- Two of these stand upright, 19 mm apart, and carry an FPV camera between the decks of a quadcopter's nose.
- Heights are from the lower deck's top face. The upper deck's underside is at 25. The decks are 3 and 2 thick.
- The tilt axis is at height 12.5. Distances aft are from it.
- Both decks have slots 2.2 wide with 0.85 corner radii: one 6 long centred 3 aft, one 4 long centred 26.5 aft.
- The camera has M2 threads on the axis and 5.5 below it when level. Its lens is 14 across, and the tip is 16.5 ahead of the axis when level.
- The pilot sets the tilt by hand, from level to 45 degrees up, and it must stop at both ends.
- The nose takes the knocks in a crash. The decks' screws are already placed; none is free for this piece.
- 10,000 a year, the same piece on both sides.

With no screws to spare, the plate is trapped between the decks by its own tabs. It is 2 mm phenolic laminate, routed flat, which suits the 2.2 slots and costs little.

The tabs are 4.8 and 2.8 long, 1.2 shorter than their slots, so their square corners clear the rounded slot ends. The router would leave a radius at each tab's foot and hold the shoulder off the deck. Round reliefs of 0.85 radius remove it.

A 2.2 hole takes the upper camera screw. The lower one runs in an arc slot of 5.5 radius, whose ends stop the tilt at 0 and 45 degrees. Tightening the screws holds any angle between.

The front edge reaches 18.5 ahead of the axis, so the plates meet a flat obstacle before the lens does, at any tilt. An edge at 16.5, level with the lens tip, would do only while the camera looks straight ahead. Tilted up, the lens's lower rim, rounded 0.5, swings to 17.8 ahead at 22 degrees (√(16² + 6.5²) + 0.5), 1.3 past such an edge; the plates lead it by 0.7. A 13 x 6 window and a recess in the rear edge complete the outline.

The part in CadQuery (millimetres):

```python
"""Camera plate. The aircraft's y runs aft, and the tilt axis lies at y = -81.5."""

import math
import cadquery as cq

M2_CLEAR = 2.2
HEAD_H = 1.65
CLAMP_T, ARM_T, MAIN_T = 3, 5, 3
TOP_T, SIDE_T = 2, 2
POST_H = 25
Z_CLAMP = HEAD_H
Z_ARM = Z_CLAMP + CLAMP_T
Z_MAIN = Z_ARM + ARM_T
Z_DECK = Z_MAIN + MAIN_T
TAB_YS = (-78.5, -55)
TAB_LS = (6, 4)
TAB_LESS = 1.2
RELIEF_R = 0.85
SIDE_EDGE = [(-51, 0, 0.5), (-51, 4, 1.5), (-61, 9, 3), (-61, 16, 3), (-51, 21, 1.5), (-51, POST_H, 0.5), (-86, POST_H, 3), (-100, 17, 4), (-100, 8, 4), (-91, 0, 3)]  # (y, height, corner radius); the front edge leads the lens at any tilt
CAMERA_AT = (0, -81.5, Z_DECK + POST_H / 2)
TILT_MOST = 45
STOP_R = 5.5


def polar(radius, degrees):
    return radius * math.cos(math.radians(degrees)), radius * math.sin(math.radians(degrees))


# Drawn flat: its x is the aircraft's y, its y the height over the deck
plate = cq.Workplane("XY").polyline([(y, z) for y, z, _ in SIDE_EDGE]).close().extrude(SIDE_T)
for y, z, radius in SIDE_EDGE:
    plate = plate.edges(cq.selectors.NearestToPointSelector((y, z, SIDE_T / 2))).fillet(radius)

for y, length in zip(TAB_YS, TAB_LS):
    tab = length - TAB_LESS
    plate = plate.union(
        cq.Workplane("XY")
        .moveTo(y, (POST_H + TOP_T - SIDE_T) / 2)
        .rect(tab, POST_H + SIDE_T + TOP_T)
        .extrude(SIDE_T)
    )
    # lets the shoulder seat
    plate = plate.cut(
        cq.Workplane("XY")
        .pushPoints([(y + s * (tab / 2 + RELIEF_R), z) for s in (-1, 1) for z in (0, POST_H)])
        .circle(RELIEF_R)
        .extrude(SIDE_T)
    )

camera = cq.Workplane("XY", origin=(CAMERA_AT[1], CAMERA_AT[2] - Z_DECK, 0))
plate = plate.cut(camera.circle(M2_CLEAR / 2).extrude(SIDE_T))

# ends the tilt
start, end = 271 - TILT_MOST, 269
middle = (start + end) / 2
inner, outer = STOP_R - M2_CLEAR / 2, STOP_R + M2_CLEAR / 2
plate = plate.cut(
    camera.moveTo(*polar(outer, start))
    .threePointArc(polar(outer, middle), polar(outer, end))
    .tangentArcPoint(polar(inner, end), relative=False)
    .threePointArc(polar(inner, middle), polar(inner, start))
    .tangentArcPoint(polar(outer, start), relative=False)
    .close()
    .extrude(SIDE_T)
)

plate = plate.cut(cq.Workplane("XY").moveTo(-69, POST_H / 2).slot2D(13, 6, 90).extrude(SIDE_T))

result = plate
```
